- Closes the rear of a servo motor and holds its encoder. 12,000 a year.
- Datum: joint face on the motor axis; x across, y up, distances rearwards.
- Brake housing: bore 90 H7, 5 deep, in front of the joint; four M4 threads at (−27, 44) and every 90°. Seal with 1.5 cord. Inside, the brake's plate, 85 across, ends 5.25 in front of the joint; its three screw heads, out to radius 41, end 1.25 in front.
- Shaft 12, with a 12 × 22 × 5 lip seal at 0 to 5.
- Encoder: hangs on a flat spring held by two M3 at (±23.7, 0), seat at 14. It is 57 across and its plug ends at 45.6; a harness bends behind it.
- Receptacle: axis at 19, flange face at y = 64, rear body 28.6, four M3 on a 29.4 square.
- Rear cover: octagon 74 across with 37 flats, and a crown 37 wide up to y = 59; M3 at (0, 54.5), (±27, 21.7), (±18, −31).
- Room: 55 to the sides and below, 75 long.
- IP67, no fan, about 110 °C inside.

The shape joins a square motor to an octagonal cover, with a receptacle on top and cooling outside. That suits die-casting in A380, which also carries heat well. One slide forms the receptacle's bore and screw holes; everything else draws along the axis.

I make it 65 long, which leaves 19 mm behind the encoder's plug for the harness. The wall is 3.5 mm at the mouth. Five fins on each of three sides and three on each corner run along the draw. They fall towards the rear, so they release from the die.

The spigot is 89.96 across and 4 long. Its groove leaves 1.2 mm for the 1.5 cord, a squeeze of a fifth. The floor carries a boss for the lip seal and two pillars for the spring's screws.

Spigot, seal seat and pillar faces are turned, because the encoder must sit true to the shaft. The ears are 6 mm thick under the M4 heads.

The part in CadQuery (millimetres):

```python
"""Encoder housing.

z = 0 is the joint face and z points forwards, to the shaft's tip, so the brief's rearward distances are negative here.
Sizes that end in _AT are stations counted from the motor's mounting face.
"""

import math
import cadquery as cq

HALF = 50
STOCK = 0.5  # left on castings where they are machined
LEAD_IN = 0.5
PLAY = 0.04  # off each spigot's diameter
GROOVE_W = 2
GROOVE_DEEP = 1.2
SPIGOT_L = 4
CLEAR = {2.5: 2.7, 3: 3.4, 4: 4.5, 5: 5.5}
PITCH = {2.5: 0.45, 3: 0.5, 4: 0.7, 5: 0.8}
FLANGE_T = 10
FRAME_AT = -FLANGE_T
FRAME_L = 114
BRAKE_HOUSING_AT, BRAKE_HOUSING_L, HOUSING_DRAFT = FRAME_AT - FRAME_L, 57, 0.7
HOUSING_R = 48.7
SLAB = (-32, 24)
EAR_BOLT, EAR_T_REAR = (-27, 44), 6
HUMP_W = 39
HUMP_TOP = 64
BRAKE_ROOM_D = 90
ENCODER_HOUSING_AT, ENCODER_HOUSING_L = BRAKE_HOUSING_AT - BRAKE_HOUSING_L, 65
OCTAGON, OCTAGON_FLAT, CROWN_W, CROWN_TOP, CROWN_R = 37, 18.5, 37, 59, 10
FINNED_L, FIN_PITCH, SIDE_FINS, CORNER_FINS = 39, 8.5, 5, (-11, -3.5, 4)
PEDESTAL_L = 38
COVER_WALL, ENCODER_FLOOR = 3.5, -4.5
END_SCREWS = [(0, 54.5), (-27, 21.7), (27, 21.7), (-18, -31), (18, -31)]
DUST_SEAL, SEAL_SHOULDER_D, SEAL_BOSS_END, ENCODER_SEAT = (12, 22, 5), 17, -8, -14
SIGNAL_AT = -200
SHELL_SCREWS = 29.4
SHELL_HOLES = [(x * SHELL_SCREWS / 2, y * SHELL_SCREWS / 2) for x in (-1, 1) for y in (-1, 1)]
SIGNAL_HOLE_D = 29.6
COUPLING_EYE = (-10, 21.5)
EYE_D = 7


def polar(r, degrees):
    return r * math.cos(math.radians(degrees)), r * math.sin(math.radians(degrees))


def turned(point, degrees):
    c, s = polar(1, degrees)
    return point[0] * c - point[1] * s, point[0] * s + point[1] * c, *point[2:]


def ring_of(point, count):
    return [turned(point, k * 360 / count) for k in range(count)]


def lean(depth, degrees):
    return depth * math.tan(math.radians(degrees))


EAR_BOLTS = ring_of(EAR_BOLT, 4)
EYE_R = math.hypot(*COUPLING_EYE)
ENCODER_SCREWS = ring_of((EYE_R, 0), 2)


def outline(corners):
    """A flat wire through (x, y) corners; a third number rounds that corner."""
    wire = cq.Wire.makePolygon([cq.Vector(*c[:2]) for c in corners], close=True)
    for radius in sorted({c[2] for c in corners if len(c) > 2}):
        wire = wire.fillet2D(radius, [v for v in wire.Vertices() if any(c[2:] == (radius,) and math.dist(c[:2], (v.X, v.Y)) < 1e-6 for c in corners)])
    return wire


def revolved(corners):
    """Half a section through (r, z) corners, revolved about z."""
    return cq.Workplane("XZ").polyline(corners).close().revolve(360, (0, 0, 0), (0, 1, 0))


def patch(x0, x1, y0, y1, radius):
    return outline([(x0, y0, radius), (x1, y0, radius), (x1, y1, radius), (x0, y1, radius)])


def at(z, wire):
    return wire.moved(cq.Location((0, 0, z)))


def drafted(wire, z, amount, draft):
    """A flat wire drawn along z from a height; it narrows by the draft, or widens if that is negative."""
    end = wire.offset2D(-lean(abs(amount), draft))[0]
    return cq.Workplane(obj=cq.Solid.makeLoft([at(z, wire), at(z + amount, end)]))


def discs(plane, spots, d, depth, draft):
    """Round pegs down from a plane, narrowing by the draft."""
    peg = cq.Solid.makeCone(d / 2, d / 2 - lean(depth, draft), depth, cq.Vector(0, 0, 0), cq.Vector(0, 0, -1))
    return cq.Workplane(plane).pushPoints(spots).eachpoint(lambda loc: peg.moved(loc), True)


def above(y, z=0):
    """A plane over the top face, with its normal up and its x along the shaft."""
    return cq.Plane(origin=(0, y, z), xDir=(0, 0, 1), normal=(0, 1, 0))


def bores(plane, spots, d, depth, thread=False, mouth=0.3, run_out=3):
    """Holes into a plane, with a chamfered mouth; a tapped one is drilled some pitches on and ends in the drill's point."""
    core = (d - PITCH[d]) / 2 if thread else 0
    floor = [(core, -depth), (core, -depth - run_out * PITCH[d]), (0, -depth - run_out * PITCH[d] - lean(core, 20))] if thread else [(0, -depth)]
    one = revolved([(0, 0), (d / 2 + mouth, 0), *([(d / 2, -mouth)] if mouth else []), (d / 2, -depth), *floor]).val()
    return cq.Workplane(plane).pushPoints(spots).eachpoint(lambda loc: one.moved(loc), True)


def cored(plane, spots, d, depth, draft=3):
    """Tapered pins of a die; the screw holes that they start are drilled to size afterwards."""
    return discs(plane, spots, d, depth, draft)


def front(z):
    return cq.Plane(origin=(0, 0, z), xDir=(1, 0, 0), normal=(0, 0, 1))


def rear(z):
    """A face that looks away from the shaft's tip; mirrored() gives its x and y."""
    return cq.Plane(origin=(0, 0, z), xDir=(-1, 0, 0), normal=(0, 0, -1))


def mirrored(spots):
    return [(-x, y) for x, y in spots]


def spigot(d, root, way):
    """Outline of a spigot from its tip to its root."""
    r, tip = (d - PLAY) / 2, root + way * SPIGOT_L
    return [(r - LEAD_IN, tip), (r, tip - way * LEAD_IN), (r, root)]


def seal_groove(d, root, way):
    """Radius at the floor, and both flanks, of a spigot's O-ring groove."""
    return d / 2 - GROOVE_DEEP, root + way * 0.6, root + way * (0.6 + GROOVE_W)


def groove_section(floor, z0, z1, out=3):
    return [(floor, z0), (floor + out, z0), (floor + out, z1), (floor, z1)]


def cut_away(contour, z=None, r=None):
    """What the lathe takes off: all between a contour and a height z, or a radius r."""
    (r0, z0), (r1, z1) = contour[0], contour[-1]
    ends = [(r1, z), (r0, z)] if r is None else [(r, z1), (r, z0)]
    return revolved([*contour, *[e for e in ends if e not in contour]])


TAPPED = {"shell": 7, "end": 7}  # thread depths


def joint_plate(inset, z, depth, draft):
    """Where the brake housing meets the encoder housing: a barrel with a slab on each face."""
    plate = discs(front(z), [(0, 0)], 2 * (HOUSING_R - inset), depth, draft)
    slab = drafted(patch(SLAB[0] + inset, SLAB[1] - inset, 20, HALF - inset, 3 - inset), z, -depth, draft)
    for angle in range(0, 360, 90):
        plate = plate.union(slab.rotate((0, 0, 0), (0, 0, 1), angle))
    return plate


def coves():
    """The blends from the top face up into the hump's sides."""
    return (
        cq.Workplane()
        .moveTo(-22.2, 48.8)
        .lineTo(-22.2, 47.5)
        .lineTo(22.2, 47.5)
        .lineTo(22.2, 48.8)
        .radiusArc((19, 53), 4.5)
        .lineTo(-19, 53)
        .radiusArc((-22.2, 48.8), 4.5)
        .close()
        .val()
    )


def end_outline(grow=0, inside=False):
    """The encoder cover: an octagon with a crown for the harness."""
    a, b, w, top = OCTAGON + grow, OCTAGON_FLAT + lean(grow, 22.5), CROWN_W / 2 + grow, CROWN_TOP + grow
    r = 3 if inside else 1.5
    side = [(b, -a, r), (a, -b, r), (a, b, r), (w, a + b - w, 1), (w, top, CROWN_R + grow)]
    return side + [(-x, y, radius) for x, y, radius in reversed(side)]


def fin(place, root, tip):
    """A cooling fin along the finned part, standing out along y; it thins and falls toward its round end."""
    rows = ((1 - EAR_T_REAR, tip, 3.3), (4 - FINNED_L, tip - 2.2, 2.2), (1.3 - FINNED_L, tip - 3.2, 2.1), (-FINNED_L, tip - 5.4, 2))
    return cq.Solid.makeLoft([at(z, patch(place - thick / 2, place + thick / 2, root, high, 0.8)) for z, high, thick in rows], True)


SIGNAL_Z = SIGNAL_AT - ENCODER_HOUSING_AT
ENCODER_HOUSING_JOINT = [(40, SPIGOT_L), *spigot(BRAKE_ROOM_D, 0, 1), (69, 0)]
ENCODER_HOUSING_SEAT = [(DUST_SEAL[1] / 2 + 1.5, STOCK + 1), (DUST_SEAL[1] / 2, STOCK - LEAD_IN), (DUST_SEAL[1] / 2, -DUST_SEAL[2]), (SEAL_SHOULDER_D / 2 - 0.5, -DUST_SEAL[2])]
ENCODER_HOUSING_PADS = [(EYE_R + EYE_D / 2 + 1, ENCODER_SEAT), (EYE_R - EYE_D / 2 - 2, ENCODER_SEAT)]
ENCODER_HOUSING_GROOVE = seal_groove(BRAKE_ROOM_D, 0, 1)


def encoder_room():
    end = -ENCODER_HOUSING_L - STOCK
    length = ENCODER_FLOOR - end
    room = drafted(outline(end_outline(-COVER_WALL, inside=True)), end, length, 1.2)
    boss = drafted(cq.Workplane().center(3, 0).slot2D(6 + 6.4, 6.4).val(), end, length, -1.2)
    for x, y in END_SCREWS:
        room = room.cut(boss.rotate((0, 0, 0), (0, 0, 1), math.degrees(math.atan2(y, x))).translate((x, y, 0)))
    return room


def encoder_housing_pins():
    """Cored from the front, into the feet of the end plate's bosses."""
    return cored(front(STOCK), END_SCREWS[1:], 5, 18, 2.2)


def encoder_housing_casting():
    end, spigot_r = -ENCODER_HOUSING_L - STOCK, BRAKE_ROOM_D / 2 + STOCK
    finned = OCTAGON + 1.7
    flat = OCTAGON_FLAT + 1
    side_fins = [fin((k - SIDE_FINS // 2) * FIN_PITCH, 35, 48.8) for k in range(SIDE_FINS)]
    corner_fins = [fin(place, 37, 47.5 - abs(place) / 8) for place in CORNER_FINS]
    axis = cq.Vector(0, 0, 0), cq.Vector(0, 0, 1)
    return (
        joint_plate(lean(BRAKE_HOUSING_L, HOUSING_DRAFT), STOCK, EAR_T_REAR + STOCK, 2)
        .union(drafted(outline(end_outline(lean(ENCODER_HOUSING_L, HOUSING_DRAFT))), STOCK, end - STOCK, HOUSING_DRAFT))
        .union(drafted(outline([c for a in range(0, 360, 90) for c in (turned((finned, -flat, 2), a), turned((finned, flat, 2), a))]), STOCK, -FINNED_L - STOCK, 0.8))
        .union(drafted(patch(-HUMP_W / 2 - 0.5, HUMP_W / 2 + 0.5, 25, HUMP_TOP + 0.9, 1), STOCK, -PEDESTAL_L - STOCK, 0.8))
        .union(drafted(coves(), STOCK, -EAR_T_REAR - STOCK, 1.5))
        .union(cq.Workplane().newObject([blade.rotate(*axis, angle) for blade in side_fins for angle in (90, 180, 270)]))
        .union(cq.Workplane().newObject([blade.rotate(*axis, angle) for blade in corner_fins for angle in range(45, 360, 90)]))
        # the encoder's room, with the seal's boss and two pillars for the coupling
        .cut(encoder_room())
        .union(revolved([(41.7, STOCK), (spigot_r + 0.1, STOCK), (spigot_r - 0.1, SPIGOT_L + STOCK), (42, SPIGOT_L + STOCK)]))
        .union(revolved([(0, ENCODER_FLOOR), (15.8, ENCODER_FLOOR), (14.8, ENCODER_FLOOR - 1), (14.6, SEAL_BOSS_END), (0, SEAL_BOSS_END)]))
        .union(discs(front(ENCODER_FLOOR), ENCODER_SCREWS, EYE_D + 0.6, ENCODER_FLOOR - ENCODER_SEAT + STOCK, 3))
        .cut(revolved([(0, STOCK), (DUST_SEAL[1] / 2 - 0.25, STOCK), (DUST_SEAL[1] / 2 - 0.6, STOCK - DUST_SEAL[2]), (SEAL_SHOULDER_D / 2 + 0.3, STOCK - DUST_SEAL[2]),
                       (SEAL_SHOULDER_D / 2, SEAL_BOSS_END), (0, SEAL_BOSS_END)]))
        .cut(cored(above(HUMP_TOP + 1, SIGNAL_Z), [(0, 0)], SIGNAL_HOLE_D, 17, 2.5))
        .cut(cored(above(HUMP_TOP + 1, SIGNAL_Z), SHELL_HOLES, 2.6, 7))
        .cut(encoder_housing_pins())
    )


housing = (
    encoder_housing_casting()
    .cut(cut_away(ENCODER_HOUSING_JOINT, z=SPIGOT_L + 2))
    .cut(cut_away(ENCODER_HOUSING_SEAT, r=0))
    .cut(cut_away(ENCODER_HOUSING_PADS, z=ENCODER_SEAT - 2))
    .cut(revolved(groove_section(*ENCODER_HOUSING_GROOVE)))
    .intersect(cq.Workplane().box(200, 200, 200, centered=(True, False, False)).translate((0, HUMP_TOP - 200, -ENCODER_HOUSING_L)))
    .cut(bores(front(0), EAR_BOLTS, CLEAR[4], EAR_T_REAR, mouth=0))
    .cut(bores(front(STOCK), ENCODER_SCREWS, 3, STOCK - ENCODER_SEAT))
    .cut(bores(rear(-ENCODER_HOUSING_L), mirrored(END_SCREWS), 3, TAPPED["end"], thread=True))
    .cut(bores(above(HUMP_TOP, SIGNAL_Z), SHELL_HOLES, 3, TAPPED["shell"], thread=True))
)

result = housing
```
